- Covers a vent in an analyzer's side panel and lets warm air out of the bay with pumps and electronics.
- Seat: a pocket in the panel's outer face, 41 x 103 mm and 2 mm deep, with 3.5 mm corners. A ledge 4 mm wide runs round it; inside the ledge the panel is open, 33 x 95 mm.
- Nothing may stand out from the panel's face.
- Open area: at least 1,500 mm².
- A 12 mm test finger must not pass.
- Load: an accidental push with a hand.
- Indoors, wiped clean; air up to about 45 °C.
- Needed: 400 a year.

The pocket gives the outline, less 0.2 mm all round for fitting: 40.6 x 102.6 mm. Sheet of 2 mm fills the pocket's depth and ends flush.

What is left to choose is the pattern. Seven slots of 30.6 x 8 mm at 13.5 mm pitch open 1,660 mm², more than the 1,500 asked. At 8 mm wide they stop a 12 mm finger, and the 5.5 mm bars between them are short enough to take a push. All slots lie inside the panel's opening, so the ledge blocks none of them and stays whole for bonding.

ABS sheet is light, wipes clean and stands 45 °C. A router with a 5 mm cutter cuts slots and outline in one set-up, so no mould is needed. A laser won't do: it melts the edges of ABS and gives off toxic fumes, hydrogen cyanide among them.

The model, in OpenSCAD:

```openscad
// Vent grille.

$fn = 96;

VENT = [425, 466, 259, 362];  // limits of the panel's pocket: two across, two in height; only their differences count here
SHEET = 2;  // the grille's thickness, equal to the pocket's depth
eps = 0.01;

w = VENT[1] - VENT[0] - 0.4;
h = VENT[3] - VENT[2] - 0.4;

module centred(w, h, r) {
    offset(r = r)
        square([w - 2 * r, h - 2 * r], center = true);
}

difference() {
    linear_extrude(height = SHEET)
        centred(w, h, 3.5);

    for (k = [-3 : 3])
        translate([0, 13.5 * k, -eps])
            linear_extrude(height = SHEET + 2 * eps)
                centred(w - 10, 8, 3);
}
```
